Please design a toothed wheel for the belt drives in a robot's elbow and forearm. The belt is HTD 5M, 9 mm wide, and the ratios call for 20 teeth.

The wheel goes on an 8 mm shaft with a flat 3.5 mm from its axis. On the motors it sits against a shoulder 5.5 mm from the motor's flange, and the shaft ends 18 mm from that flange. A cover lies at 21.8 mm. One drive uses the same wheel at its far end too, the other way round. The wheel at the far end always guards the belt's outer edge.

Peak torque is about 1 N m, at speeds up to 4,800 rpm, with frequent reversals. The air is clean and dry. A fitter must be able to take the wheel off again. We need 1,200 a year.

Twenty teeth at 5 mm pitch give a 31.8 mm pitch circle and 30.7 mm over the tips. At 1 N m the belt pulls 1 / 0.0159 = 63 N, which aluminium teeth carry easily. I choose 6061-T6 for low inertia. The wheel is turned, then grooved on the mill.

It has one flange only, 2 mm thick and 35.7 mm across. The far wheel guards the other edge, so the belt can go on over this one's open end. The flange's inner face is flared, so that it leads a wandering belt back.

Total length is 13 mm. From the shoulder that ends 18.5 mm from the motor's flange, 3.3 mm short of the cover, and leaves 11 mm of teeth for a 9 mm belt.

An M4 set screw bears on the shaft's flat. Its hole starts in a tooth groove, and the 5 mm screw sits well below the groove's root, clear of the belt. It comes out with a hex key.

The model, in CadQuery:

```python
"""Small pulley. Its flanged end lies on z = 0, which on a motor is the shaft's shoulder, 5.5 from the motor's flange.
z rises toward the open end."""

import math
import cadquery as cq

BELT_PITCH = 5
PULLEY = dict(length=13, flange=2, rim=2.5, flare=0.4, screw_z=7)
GROOVE = dict(depth=2.2, root=1.6, tip=0.45, mouth=4.16)  # mouth: between the centres of the tip radii
MOTOR_TEETH = 20
SHAFT_D = 8
SET_SCREW_D = 4  # ISO 4026 M4
BORE_CHAMFER = 0.3


def polar(r, angle, x=0, y=0):
    return x + r * math.cos(math.radians(angle)), y + r * math.sin(math.radians(angle))


def pulley_radius(teeth):
    return teeth * BELT_PITCH / (2 * math.pi) - 0.57  # the belt's cords lie 0.57 above the tips


def groove_points(teeth, angle=0):
    """One HTD groove: a round root, between flanks that flare out to two tip radii.
    Start, middle and end of each of its three arcs, anticlockwise round the pulley."""
    r, tip, root = pulley_radius(teeth), GROOVE["tip"], GROOVE["root"]
    half = math.degrees(math.asin(GROOVE["mouth"] / 2 / (r - tip)))
    x, y = polar(r - tip, -half)
    root_x = r - GROOVE["depth"] + root
    land = -180 / teeth  # direction square to the flat top of the tooth
    flank = math.degrees(math.atan2(-y, root_x - x) - math.acos((tip + root) / math.hypot(root_x - x, y)))
    side = [polar(tip, a, x, y) for a in (land, (land + flank) / 2, flank)] + [polar(-root, flank, root_x)]
    points = side + [(root_x - root, 0)] + [(px, -py) for px, py in reversed(side)]
    return [polar(math.hypot(px, py), angle + math.degrees(math.atan2(py, px))) for px, py in points]


teeth = MOTOR_TEETH
bore = SHAFT_D
r, length, flange = pulley_radius(teeth), PULLEY["length"], PULLEY["flange"]

toothed = cq.Workplane("XY")
for k in range(teeth):
    p = groove_points(teeth, 360 * k / teeth)
    toothed = toothed.lineTo(*p[0]) if k else toothed.moveTo(*p[0])
    toothed = (
        toothed.threePointArc(p[1], p[2])
        .lineTo(*p[3])
        .threePointArc(p[4], p[5])
        .lineTo(*p[6])
        .threePointArc(p[7], p[8])
    )
toothed = toothed.close().extrude(length)

rim = r + PULLEY["rim"]
flange_disc = (
    cq.Workplane("XZ")
    .polyline([(0, 0), (rim, 0), (rim, flange - PULLEY["flare"]), (r + 1, flange), (0, flange)])
    .close()
    .revolve(360, (0, 0), (0, 1))
)

shaft_hole = (
    cq.Workplane("XZ")
    .polyline([
        (0, 0),
        (bore / 2 + BORE_CHAMFER, 0),
        (bore / 2, BORE_CHAMFER),
        (bore / 2, length - BORE_CHAMFER),
        (bore / 2 + BORE_CHAMFER, length),
        (0, length),
    ])
    .close()
    .revolve(360, (0, 0), (0, 1))
)

screw_hole = (
    cq.Workplane("YZ", origin=(r, 0, PULLEY["screw_z"]))
    .circle(SET_SCREW_D / 2)
    .extrude(-(r - bore / 2 + 1))
)

result = toothed.union(flange_disc).cut(shaft_hole).cut(screw_hole)
```
